- Job: the fixed half of an electric hand's wrist. The hand turns on it by friction, and it houses the electronics.
- Datum: the cup's axis, with z = 0 at the forearm end.
- Outside: sits in a laminated socket made for a 50 mm cylinder.
- Hand side: a 15.96 mm spigot turns in it. Slip washers, 36 mm outside and 0.5 mm thick, lie on both sides of the wall it passes through, at z = 24 and z = 20. A spring clamps them with 470 N.
- Turn limit: a 2 mm pin on the hand, 21 mm from the axis and at 180° in mid-travel, reaches down to z = 22.5. It must stop at 175° each way.
- Inside: an electronics carrier, 43.9 mm across, fills z = 0 to 20. Four M3 set screws hold it radially at z = 16, at 27°, 117°, 207° and 297°.
- Load: about 1.8 N m of bending from the hand and 1 kg.
- 400 a year.

Nearly every surface is round about one axis, so I turn the cup from 6061 bar and mill only the groove and cross holes. The outside is 50 mm and the bore 44 mm, which leaves a 3 mm wall. That is six turns of thread for each M3 set screw.

The end wall is 4 mm thick with a 16 mm hole for the spigot. Its two faces carry the washers. Even if the 470 N bears only on a washer's inner part, out to 24 mm, it makes just 2 MPa, so the aluminium is lightly loaded.

The stop is a groove 3 mm wide and 2 mm deep in the top face, on the pin's 21 mm radius. It starts outside the washers and leaves 0.5 mm under the pin. The groove runs almost all the way round, and the 1.7 mm of metal left between its ends is the stop. A separate stop block would cost turning range. The bore's open edge is chamfered 0.5 mm to lead the carrier in.

The part in CadQuery (millimetres):

```python
"""Wrist cup."""

from math import cos, degrees, radians, sin
import cadquery as cq

LEAD_IN = 0.3


def polar(radius, angle, about=(0, 0)):
    return about[0] + radius * cos(radians(angle)), about[1] + radius * sin(radians(angle))


CUP_D, CUP_BORE, CUP_H, SHELF = 50, 44, 24, 4
SPIGOT_D = 16
WRIST_TURN, STOP_RADIUS, STOP_GROOVE, STOP_DEPTH = 175, 21, 3, 2  # stop pin and groove
CUP_SCREW_D, CUP_SCREW_DEPTH = 3, 4
CUP_SCREW_Z, CUP_SCREW_ANGLES = 16, (27, 117, 207, 297)


def cup_body():
    outer, bore, spigot = CUP_D / 2, CUP_BORE / 2, SPIGOT_D / 2
    shelf_z = CUP_H - SHELF
    return (
        cq.Workplane("XZ")
        .moveTo(bore + 0.5, 0)
        .lineTo(outer - 0.8, 0)
        .lineTo(outer, 0.8)
        .lineTo(outer, CUP_H - 0.3)
        .lineTo(outer - 0.3, CUP_H)
        .lineTo(spigot + LEAD_IN, CUP_H)
        .lineTo(spigot, CUP_H - LEAD_IN)
        .lineTo(spigot, shelf_z)
        .lineTo(bore - 0.4, shelf_z)
        .tangentArcPoint((bore, shelf_z - 0.4), relative=False)
        .lineTo(bore, 0.5)
        .close()
        .revolve(360, (0, 0), (0, 1))
    )


def arc_slot(plane, radius, width, start, end):
    r, middle = width / 2, (start + end) / 2
    return (
        plane.moveTo(*polar(radius + r, start))
        .threePointArc(polar(radius + r, middle), polar(radius + r, end))
        .threePointArc(polar(r, end + 90, polar(radius, end)), polar(radius - r, end))
        .threePointArc(polar(radius - r, middle), polar(radius - r, start))
        .threePointArc(polar(r, start + 270, polar(radius, start)), polar(radius + r, start))
        .close()
    )


def stop_groove():
    slack = degrees((STOP_GROOVE - 2) / 2 / STOP_RADIUS)
    floor = cq.Workplane("XY", origin=(0, 0, CUP_H - STOP_DEPTH))
    return arc_slot(
        floor, STOP_RADIUS, STOP_GROOVE, 180 - WRIST_TURN + slack, 180 + WRIST_TURN - slack
    ).extrude(STOP_DEPTH)


cup = cup_body().cut(stop_groove())

screw_hole = (
    cq.Workplane("YZ", origin=(CUP_D / 2, 0, CUP_SCREW_Z))
    .circle(CUP_SCREW_D / 2)
    .extrude(-CUP_SCREW_DEPTH)
)
for angle in CUP_SCREW_ANGLES:
    cup = cup.cut(screw_hole.rotate((0, 0, 0), (0, 0, 1), angle))

result = cup
```
